- Job: stiffens the corner between a machine's post and the foot plate that sticks out beside it.
- Datum: the line where the post's outer face meets the top of the foot plate.
- Post: square steel tube, 100 mm wide, wall 5 mm, rising well above the plate.
- Foot plate: steel, 20 mm thick, 104 mm wide, reaching 65 mm out from the post.
- An M24 levelling screw passes through the plate 35 mm out, on the post's middle line, and can stand 40 mm above it.
- Two gussets serve each post, their middle planes 36 mm to either side of that screw.
- Load: up to 10 kN upward at the screw, when a fork truck sets the machine down on one foot.
- Dusty workshop, indoors.
- 2400 a year.

The foot pushes up 35 mm outside the post, which makes 10 kN x 35 mm = 350 N m at the post's face. I take it with a triangular plate of 8 mm S235, laser cut flat and welded to both neighbours. It stands 100 mm high and meets the post over 94 mm, so a pair has a section modulus of 2 x 8 x 94²/6 = 23 600 mm³ and sees about 15 MPa. The height also spreads the push of its upper part along the post's 5 mm wall.

The base is 61 mm long and leaves 4 mm of foot plate for the end of the weld. Both tips are cut blunt at 8 mm, because a sharp point would burn away under the torch. The inner corner is cut off by 6 mm, so the gusset clears the weld between post and plate.

CAD program (CadQuery, mm):

```python
"""Foot gusset, drawn lying flat: x runs out from the post's face, y up from the foot plate, z across from the gusset's middle plane."""

import cadquery as cq

GUSSET_T = 8
FOOT_GUSSET = (61, 100)


def make_gusset(length, height):
    return (
        cq.Workplane("XY")
        .polyline([(6, 0), (length, 0), (length, 8), (8, height), (0, height), (0, 6)])
        .close()
        .extrude(GUSSET_T / 2, both=True)
    )


result = make_gusset(*FOOT_GUSSET)
```
